A battery box has to stay put on the deck of a toy that shakes 150 times a second. Design what holds it down. A child fits it, without tools or wet glue, and it is never taken off again.

Take the centre of the box's underside as zero. The box is 67 mm long and 35 mm wide, with its lower edges rounded by 0.8 mm. With its cells and the three marker caps that lie on it, it weighs 67 g, and the shaking pulls it sideways with up to 1.6 N.

The deck below is flat, paper-faced board. It has slots that must stay open, starting 17.8 mm to each side of the centreline. A motor boss 10 mm across sits just under its surface, 4.9 mm ahead of zero.

Another part arches over the box 20 mm above the deck, and the box is 18.5 mm high. Expect 50,000 kits a year.

Double-sided foam tape answers this without tools or wet glue, and its soft core evens out small bumps in the paper.

Of the 1.5 mm left under the arch, the pad takes 1 mm, so the box keeps 0.5 mm of clearance.

It is 60 x 30 mm. That keeps it 3.5 mm inside the box's ends and 2.5 mm inside its sides, clear of the rounded edges and out of sight. It also stays 2.8 mm away from the deck's slots. The sideways pull is spread over 1,800 mm², less than 0.001 MPa, so the small area lost over the motor boss doesn't matter.

A steel-rule die cuts it to shape. The 2.5 mm corner radii leave no sharp point where peeling could start.

CAD program (build123d, mm):

```python
"""Box pad. z = 0 is its face on the deck; the box's underside, the brief's zero, is at z = 1. The box's length runs along y."""

from build123d import *

CORNER = 2.5
TAPE = 1  # double-sided foam tape
BOX_PAD_L, BOX_PAD_W = 60, 30

with BuildPart() as pad:
    with BuildSketch():
        RectangleRounded(BOX_PAD_W, BOX_PAD_L, CORNER)
    extrude(amount=TAPE)

result = pad.part
```
